We need the fixed half of a battery contact for an electric bicycle, two per bicycle, 60,000 a year. It stands in the floor of a plastic cup and carries 20 A into a sprung clip each time the pack is docked. Measure from the floor's inner face. On the pack's side, the clip's two leaves stand 0.9 mm apart at their throat, 8 mm from the floor, and its base closes the way 23 mm out. The pack swings in on an arc, in the plane of the blade. Behind the floor, the blade passes a slot 1.6 x 8.1 mm and is stopped by a landing at 7 mm; a rib on the cup's cover backs it at 17.1 mm. A lead of 2.5 mm² is soldered on behind the landing. Road spray gets in.

A flat blank does the whole job, so there is nothing to bend: brass C260, 1.5 mm thick, blanked, tumbled and silver plated. Tumbling takes off the burr that would scrape the clip, and silver keeps the contact good in the wet.

At 1.5 mm the blade spreads each leaf by 0.3 mm. It is 8 mm wide, so 20 A runs through 12 mm², or 1.7 A/mm². It reaches 15.5 mm from the floor, about 7 mm past the clip's throat. The tip's corners have a 2.5 mm radius, because the clip arrives on an arc.

Behind the floor the blade widens to 13 mm. The shoulders stop on the landing when the pack is pulled off, and the end at 17 mm leaves 0.1 mm to the cover's rib. A 3 mm hole takes the stripped lead for soldering.

The part in FreeCAD (millimetres):

```python
"""Contact blade."""

import FreeCAD as App
import Part
from FreeCAD import Vector

BLADE_T = 1.5
BLADE_W = 8
BLADE_OUT = 15.5
BLADE_SHOULDER = 7
BLADE_END = 17

head_x = (BLADE_SHOULDER + BLADE_END) / 2

head = Part.makeBox(
    BLADE_END - BLADE_SHOULDER,
    BLADE_W + 5,
    BLADE_T,
    Vector(BLADE_SHOULDER, -(BLADE_W + 5) / 2, -BLADE_T / 2),
)
corners = [e for e in head.Edges if abs(e.tangentAt(e.FirstParameter).z) > 0.9]
head = head.makeFillet(0.8, corners)

blade = Part.makeBox(
    BLADE_OUT + BLADE_END,
    BLADE_W,
    BLADE_T,
    Vector(-BLADE_OUT, -BLADE_W / 2, -BLADE_T / 2),
)
corners = [
    e
    for e in blade.Edges
    if abs(e.tangentAt(e.FirstParameter).z) > 0.9 and e.CenterOfMass.x < 0
]
blade = blade.makeFillet(2.5, corners)

hole = Part.makeCylinder(1.5, BLADE_T + 2, Vector(head_x, 0, -BLADE_T / 2 - 1))
blade = blade.fuse(head).cut(hole).removeSplitter()

result = blade
Part.show(result)
```
